A suit's rigid sole ends under the arch of the wearer's boot, and this piece carries on under the forefoot, bending 30 degrees at every step as the heel lifts. Distances count forward from the sole's front edge, on the boot's middle line. The sole has two M4 threads 16 mm behind the edge, 24 to either side. A foot switch, 30 mm across, needs support 44 ahead. A 25 mm toe strap crosses the boot 78 ahead, where the boot is 88 wide, and has to be held at both sides without lying between boot and piece. A rubber tread, 6 mm thick, is glued under the piece, with a window that keeps the strap off the floor. The forefoot reaches about 120 ahead. Keep within 60 mm either side, so that the feet pass each other. Dry floors; ten a year.

The piece must bend with every step and spring back flat, so it is a leaf of hard spring strip, cut by laser and left flat. Thickness decides its life. Between the sole's edge and the toe strap, 78 mm bend through 30 degrees, a radius of 150 mm. A strip this wide can't narrow as it bends, which stiffens it by 1 / (1 − 0.3²). At 0.8 mm that gives 206,000 × 0.8 / (2 × 150 × 0.91) = 600 MPa, well below the yield of hard strip; 1.5 mm would nearly double it. Life over many steps is still to be tested.

The leaf laps 30 mm over the sole, where two 4.5 mm holes take its screws. It widens from 88 to 104 mm under the ball of the foot, so the switch lies on steel, and ends 114 mm ahead with rounded corners. Two slots, 4.5 × 27 and 88 mm apart, let the toe strap pass underneath and come up close beside the boot. Left square by the laser, the slots' edges would fray the webbing that turns up round them, so they are rounded to 0.3 mm, above and below.

The model, in CadQuery:

```python
"""Toe leaf."""

import cadquery as cq

CLEAR = {2.5: 2.9, 3: 3.4, 4: 4.5, 5: 5.5, 6: 6.6, 8: 9}
LEAF_T = 0.8
SOLE_W = 104
TOE = -192
SWITCHES_Y = (40, -122)
FOOT_STRAP_W = 25
FOOT_STRAP_BEND = 2
SLOT_EDGE = 0.3  # rounding of the strap slots' edges, above and below
INSTEP_SCREW = 24
INSTEP_Y = -62
TOE_CAP_Y, TOE_CAP_WIDE = -156, 88  # the strap's place, and the boot's width there


def toe_outline(rear, t):
    """Drawn about the boot's middle line, with y rearward: the sole's front edge lies at y = -78, and what is ahead of it at lower y."""
    half = [(SOLE_W / 2 - 8, rear), (SOLE_W / 2, SWITCHES_Y[1] + 10), (SOLE_W / 2, TOE + 16), (SOLE_W / 4, TOE)]
    return (
        cq.Workplane("XY")
        .polyline(half + [(-x, y) for x, y in half[::-1]])
        .close()
        .extrude(t)
        .edges("|Z and (not >Y)")
        .fillet(20)
        .edges("|Z and >Y")
        .fillet(4)
    )


def toe_leaf():
    """It bends with the boot as the heel lifts, to 600 MPa at 30 degrees. The toe strap passes under it through two slots."""
    screws = (
        cq.Workplane("XY", origin=(0, INSTEP_Y, 0))
        .rarray(2 * INSTEP_SCREW, 1, 2, 1)
        .circle(CLEAR[4] / 2)
        .extrude(LEAF_T)
    )
    slots = (
        cq.Workplane("XY", origin=(0, TOE_CAP_Y, 0))
        .rarray(TOE_CAP_WIDE, 1, 2, 1)
        .rect(2 * FOOT_STRAP_BEND + 0.5, FOOT_STRAP_W + 2)
        .extrude(LEAF_T)
        .edges("|Z")
        .fillet(1)
    )
    return toe_outline(INSTEP_Y + 14, LEAF_T).cut(screws).cut(slots)


# The toe strap turns up round the slots' edges
x, y = TOE_CAP_WIDE / 2 + FOOT_STRAP_BEND + 1, FOOT_STRAP_W / 2 + 2
rims = cq.selectors.BoxSelector((-x, TOE_CAP_Y - y, -1), (x, TOE_CAP_Y + y, LEAF_T + 1))

result = toe_leaf().faces("|Z").edges(rims).fillet(SLOT_EDGE)
```
